When a robot's base axis overruns, this piece on the turning column must push a stop tooth round until a damper brings the arm to rest. Heights count from the base's mounting face, radii from the axis.

It hangs from the underside of a 30 mm steel plate at height 385. The tooth lies between heights 304 and 344 and reaches out to radius 243. Beyond radius 224 its flanks are flat and parallel to our piece's radial mid-plane, and must meet it 30 mm to either side.

As the column turns, the piece passes fixed ribs and dampers that reach radius 222 and height 344, and fixed posts that begin at radius 248. The blow is 44 kN, tangential, from either side, and rare. 1,000 a year.

This is a short cantilever: 44 kN acts at about height 325, 60 mm below the plate it hangs from. I flame-cut it from 60 mm S355 plate, so the plate's two faces are the striking faces, 30 mm either side of the mid-plane.

The profile is drawn in radius and height. Below, it runs from radius 224 to 243 and down to height 306, which clears the ribs inside and the posts outside. From height 349, 5 mm above the ribs, the inner edge leans in to radius 214, so the root is 29 mm deep instead of 19.

Bending at the root is 44,000 × 60 / (29 × 60² / 6) = 152 MPa. With 19 mm all the way up it would be 232. S355 carries this with room for the weld, which should penetrate fully.

The model, in FreeCAD:

```python
"""Stop finger. It stands on edge along the radius, and widens inward under the plate. Drawn lying flat: x is the radius, y the height, and z runs from one striking face to the other."""

import FreeCAD as App
import Part
from FreeCAD import Vector

REDUCER_FRONT = 70
BASE_TOP = 345
RING_Z = 304
RING_T = 40
TOOTH_R = 243
FINGER_R = 224
FINGER_HALF = 30
FINGER_Z = 306
STOP_PLATE_T = 30
STOP_PLATE_Z = BASE_TOP + REDUCER_FRONT - STOP_PLATE_T


def plate(points, t):
    corners = [Vector(x, y, 0) for x, y in points]
    outline = Part.makePolygon(corners + corners[:1])
    return Part.Face(outline).extrude(Vector(0, 0, t))


knee = RING_Z + RING_T + 5

result = plate([(FINGER_R, FINGER_Z), (TOOTH_R, FINGER_Z), (TOOTH_R, STOP_PLATE_Z), (FINGER_R - 10, STOP_PLATE_Z), (FINGER_R, knee)], 2 * FINGER_HALF)
Part.show(result)
```
